Datum for this pelvis is on its underside, midway between its sides and 31 mm ahead of its back face: x left, y back, z up, in mm. It joins a small humanoid's chest to its legs.

Two servos turn the legs about vertical axes at x ±31.2, y -8. Their shafts point down, the ears' seating faces are at z 8, and the cases (40.4 x 20) run back from the shaft and 26.7 up. Ear holes are on 48 x 10; leads leave at the front. On one leg a servo takes about 0.43 N m of sideways tipping, and it stalls at 1.08 N m.

The chest rests at z 38.5 and is held by 2.9 tapping screws from above at x ±6.5, y -6 and 19, reaching 7 deep. A front cover meets it at y -21, with screws from below at x ±15.2, y -16.

Hip links turn below z -4. Ten leg leads rise behind, from y 31.6, and need strain relief. Indoor use; 20 a year.

Both servos must go in from below, since their shafts point down. I give each a pocket open at the underside and put a 37 mm bay between them that opens forward for the leads.

Posts 12 mm high over the ears take 9 mm pilots. The sideways tipping acts across the 10 mm hole pitch, so the two screws of one side see at most 0.43 / 0.010 = 43 N, and the pocket's walls take a share.

Under the roof, the chest's screws run into ribs that make 8 mm of depth with it. The front ear posts stand 4 mm ahead of the cover's seam, because the servos reach that far.

The box is ABS, filament-printed with its back on the bed so that the bay opens upward. Windows in the roof, the inner walls and the back save weight and air the servos.

Two slots at x ±12.5 let a cable tie hold the leg leads to the back wall. That wall ends at y 31, 0.6 mm short of them.

CAD program (build123d, mm):

```python
"""Pelvis box. Two servo pockets that open downward, and between them a bay that opens forward. z = 0 is its underside."""

import math
from functools import cache
from build123d import *

CASE_L = 40.4
CASE_W = 20
CASE_DOWN = 26.7
SHAFT_IN = 10.1
EARS_L = 53.6
EAR_PITCH_L = 48
EAR_PITCH_W = 10
GROMMET_L = 1.5
GROMMET_W = 5
LEAD_W = 3.9
CASE_MID = SHAFT_IN - CASE_L / 2
EAR_HOLES = [(CASE_MID + i * EAR_PITCH_L / 2, j * EAR_PITCH_W / 2) for i in (1, -1) for j in (1, -1)]
GAP = 0.3
LEAD_IN = 0.4
PILOT = 2.4
PILOT_DEEP = 9
SMALL_CLEAR = 2.6
FLOOR_T = 2.4
POCKET_L, POCKET_W, EAR_ROOM = CASE_L + 2 * GAP, CASE_W + 2 * GAP, EARS_L + 2 * GAP
PLATE_IN = CASE_DOWN + GAP
SEAT_AT = 12
LINK_H = 34
LINK_SLANT = 8
LINK_AHEAD = 8
LINK_OFFSET = LINK_H * math.tan(math.radians(LINK_SLANT))
ROLL_X, ANKLE_Z, SHIN_L, THIGH_L = 36, 28, 50.5, 47.5
CROSS = POCKET_W + FLOOR_T  # between the roll and pitch axes, in the ankle and in the hip
ANKLE_PITCH_Z = ANKLE_Z + CROSS
KNEE_Z = ANKLE_PITCH_Z + SHIN_L
HIP_PITCH_Z = KNEE_Z + THIGH_L
HIP_Z = HIP_PITCH_Z + CROSS
PELVIS_W = 88.6
PELVIS_Z = HIP_Z + LINK_H + 4
PELVIS_H = 38.5
PELVIS_SEAM = -21
PELVIS_BACK, PELVIS_WALL, PELVIS_FLOOR, POST_H = 31, 2.4, 2, 12
YAW_X, YAW_Y, YAW_EARS = ROLL_X - LINK_OFFSET, -LINK_AHEAD, HIP_Z + LINK_H + SEAT_AT
BAY_W = 2 * (YAW_X - POCKET_W / 2 - PELVIS_WALL)
LUG_Y = -16
LUG_W = 6
LUG_X = (BAY_W - LUG_W) / 2 - GAP
BAY_WINDOW, BAY_WINDOW_Y, POCKET_WINDOW, POCKET_WINDOW_AT = (30, 34), 9, (32, 20), (2, 17)
ROOF_WINDOW, ROOF_WINDOW_Y = (16, 36), 4  # over each servo, hidden by the chest
REAR_VENT, REAR_VENT_Z = (16, 11), 28
YAW_WAY, YAW_WAY_AT = (18, 7), (5, 26)  # for the leads of its servos
TIE_W = 2.5
TIE_T = 1
TIE_X = 12.5
TIE_Z = 19
WAIST_SCREWS = [(x, y) for x in (-6.5, 6.5) for y in (-6, 19)]
WAIST_RIB = 8
BOSS_D = 7
LOW = (Align.CENTER, Align.CENTER, Align.MIN)
HIGH = (Align.CENTER, Align.CENTER, Align.MAX)


def block(xs, ys, zs, mode=Mode.ADD):
    """A box between two values of each coordinate, in the part that is being built."""
    with Locations(tuple(sum(v) / 2 for v in (xs, ys, zs))):
        Box(*(abs(v[1] - v[0]) for v in (xs, ys, zs)), mode=mode)


def both(size, middle=0):
    return middle - size / 2, middle + size / 2


def facing(at, way):
    """A plane at a point, with its z the way given."""
    return Plane(origin=at, z_dir=way)


def across(y):
    """The plane of x and z at y; it extrudes toward -y."""
    return Plane.XZ.offset(-y)


@cache
def bore(d, deep):
    """A hole with a lead-in, from z = 0 down."""
    with BuildPart() as hole:
        Cylinder(d / 2, deep, align=HIGH)
        Cone(d / 2, d / 2 + LEAD_IN, LEAD_IN, align=HIGH)
    return hole.part


def drill(places, way, d, deep):
    """Holes that open toward way."""
    with Locations(*[facing(p, way) for p in places]):
        add(bore(d, deep), mode=Mode.SUBTRACT)


@cache
def servo_pocket():
    """Room for a servo that goes into a wall along its shaft, with a channel through the ear post for its lead."""
    with BuildPart() as pocket:
        block(both(POCKET_L, CASE_MID), both(POCKET_W), (-PLATE_IN, 0))
        block(both(EAR_ROOM, CASE_MID), both(POCKET_W), (0, SEAT_AT))
        block((0, SHAFT_IN + GROMMET_L + GAP), both(GROMMET_W + 2 * GAP), (-PLATE_IN, 0))
        block((0, CASE_MID + EAR_ROOM / 2), both(LEAD_W + 2 * GAP), (-PLATE_IN, 0))
        with BuildSketch(Plane.XY.offset(-LEAD_IN)):
            with Locations((CASE_MID, 0)):
                Rectangle(POCKET_L, POCKET_W)
        with BuildSketch():
            with Locations((CASE_MID, 0)):
                Rectangle(POCKET_L + 2 * LEAD_IN, POCKET_W)
        loft()
        with Locations(*EAR_HOLES):
            add(bore(PILOT, PILOT_DEEP))
    return pocket.part


def yaw_plane(s):
    return Plane(origin=(s * YAW_X, YAW_Y, YAW_EARS - PELVIS_Z), x_dir=(0, -1, 0), z_dir=(0, 0, -1))


ears, ceiling, back = YAW_EARS - PELVIS_Z, PELVIS_H - PELVIS_WALL, PELVIS_BACK - PELVIS_FLOOR
nose, case_front = YAW_Y - CASE_MID - EAR_ROOM / 2, YAW_Y - SHAFT_IN - GAP
with BuildPart() as box:
    block(both(PELVIS_W), (PELVIS_SEAM, PELVIS_BACK), (0, PELVIS_H))
    chamfer(box.faces().sort_by(Axis.Y)[-1].edges(), LEAD_IN)
    block(both(BAY_W), (PELVIS_SEAM, back), (PELVIS_FLOOR, ceiling), Mode.SUBTRACT)
    for s in (-1, 1):
        block(both(POCKET_W, s * YAW_X), (nose, PELVIS_SEAM), (ears, ears + POST_H))  # front ear post, inside the cover
        block((0, s * (YAW_X + POCKET_W / 2)), (PELVIS_SEAM, case_front + 1), (ears + POST_H, ceiling), Mode.SUBTRACT)  # way of the lead
        block(both(POCKET_W, s * YAW_X), (YAW_Y, back), (ears + POST_H, ceiling), Mode.SUBTRACT)  # hollow over the rear ear post
        block(both(BOSS_D, s * WAIST_SCREWS[-1][0]), (WAIST_SCREWS[0][1] - BOSS_D / 2, back), (PELVIS_H - WAIST_RIB, ceiling))
        with Locations(yaw_plane(s)):
            add(servo_pocket(), mode=Mode.SUBTRACT)
    drill([(x, y, PELVIS_H) for x, y in WAIST_SCREWS], (0, 0, 1), PILOT, WAIST_RIB)
    with Locations((-LUG_X, LUG_Y), (LUG_X, LUG_Y)):
        Cylinder(SMALL_CLEAR / 2, PELVIS_FLOOR, align=LOW, mode=Mode.SUBTRACT)
    with BuildSketch():  # the way to the tie
        with Locations((0, BAY_WINDOW_Y)):
            RectangleRounded(*BAY_WINDOW, BOSS_D)
    extrude(amount=PELVIS_FLOOR, mode=Mode.SUBTRACT)
    with BuildSketch(Plane.YZ):  # windows lighten the walls between bay and servos
        with Locations(POCKET_WINDOW_AT):
            SlotOverall(*POCKET_WINDOW)
    extrude(amount=YAW_X, both=True, mode=Mode.SUBTRACT)
    with BuildSketch(Plane.XY.offset(PELVIS_H)):  # windows lighten the roof and let the servos' heat out
        with Locations((-YAW_X, ROOF_WINDOW_Y), (YAW_X, ROOF_WINDOW_Y)):
            SlotOverall(ROOF_WINDOW[1], ROOF_WINDOW[0], rotation=90)
    extrude(amount=-POST_H, mode=Mode.SUBTRACT)
    with BuildSketch(across(PELVIS_BACK)):
        with Locations(YAW_WAY_AT):
            RectangleRounded(*YAW_WAY, 2)
        with Locations((-YAW_X, REAR_VENT_Z), (YAW_X, REAR_VENT_Z)):  # they air the servos
            RectangleRounded(*REAR_VENT, 2)
        with Locations((-TIE_X, TIE_Z), (TIE_X, TIE_Z)):  # for the tie round the legs' leads
            Rectangle(TIE_T + 1, TIE_W + 1)
    extrude(amount=PELVIS_FLOOR, mode=Mode.SUBTRACT)

result = box.part
```
